Under the worm reducer of a lapping machine, the cabinet's floor has an opening for draining and removing the reducer. It needs a cover that a fitter can take away with the reducer in place.

- Opening: 356 mm wide and 420 mm deep, in a 15 mm floor plate. Datum: its centre and the floor's top face.
- Four M6 threads in the floor, at 150 mm to each side and 220 mm to front and back.
- The reducer hangs 6 mm above the floor. Behind it, the lower edge of the belt guard crosses the opening 3 mm above the floor.
- The cover leaves toward the front, between pillars whose inner faces stand 380 mm apart.
- On the left, the heads of the motor's tension bolts can come to 181.6 mm from the centre.
- It carries only itself; oil may drip on it.
- Sixty are needed a year.

A flat sheet is enough, as the cover bears no load; what shapes it is the way out. It must slide forward under a guard that leaves 3 mm, so it can have no rim or handle, and I make it 2 mm thick. It is laser-cut from DC01 and powder-coated.

In width the tension bolts decide. At 360 mm the edge lies 180 mm from the centre, 1.6 mm short of their heads, and still covers the opening by 2 mm on each side. Front and back have more room, so there it is 460 mm long and lies on 20 mm of floor at each end. The four screws go through those two strips, in 6.6 mm holes, in front of and behind the reducer, where a key reaches them. The corners are rounded to 8 mm.

CAD program (build123d, mm):

```python
"""Well cover. Slides out to the front from under the reducer."""

from build123d import *

CLEAR = {3: 3.4, 4: 4.5, 5: 5.5, 6: 6.6, 8: 9, 10: 11, 12: 13.5, 16: 17.5}
CUT = Mode.SUBTRACT


def corners(a, b, x=0, y=0):
    return [(x - a, y - b), (x + a, y - b), (x + a, y + b), (x - a, y + b)]


WELL_Y = 318
WELL_COVER = (360, 460, 8)
WELL_COVER_T = 2
WELL_SCREWS = corners(150, 220, 0, WELL_Y)


def outline(points, plane=Plane.XY):
    """A polygon; a third number rounds that corner."""
    with BuildSketch() as sketch:
        Polygon(*[p[:2] for p in points], align=None)
        for p in points:
            if len(p) > 2 and p[2]:
                fillet(sketch.vertices().sort_by_distance((p[0], p[1], 0))[0], p[2])
    return plane * sketch.sketch


def oblong(w, h, r=0, x=0, y=0):
    return [(*p, r) for p in corners(w / 2, h / 2, x, y)]


def prism(points, start, end, plane=Plane.XY, mode=Mode.ADD):
    extrude(outline(points, plane.offset(start)), end - start, dir=plane.z_dir, mode=mode)


def rounds(d, start, end, places=((0, 0),), plane=Plane.XY, mode=Mode.ADD):
    with Locations(*[plane.location * Pos(*p, (start + end) / 2) for p in places]):
        Cylinder(d / 2, abs(end - start), mode=mode)


def holes(d, start, end, places=((0, 0),), plane=Plane.XY):
    rounds(d, start, end, places, plane, CUT)


with BuildPart() as part:
    prism(oblong(*WELL_COVER), 0, WELL_COVER_T)
    holes(CLEAR[6], 0, WELL_COVER_T, [(x, y - WELL_Y) for x, y in WELL_SCREWS])

result = part.part
```
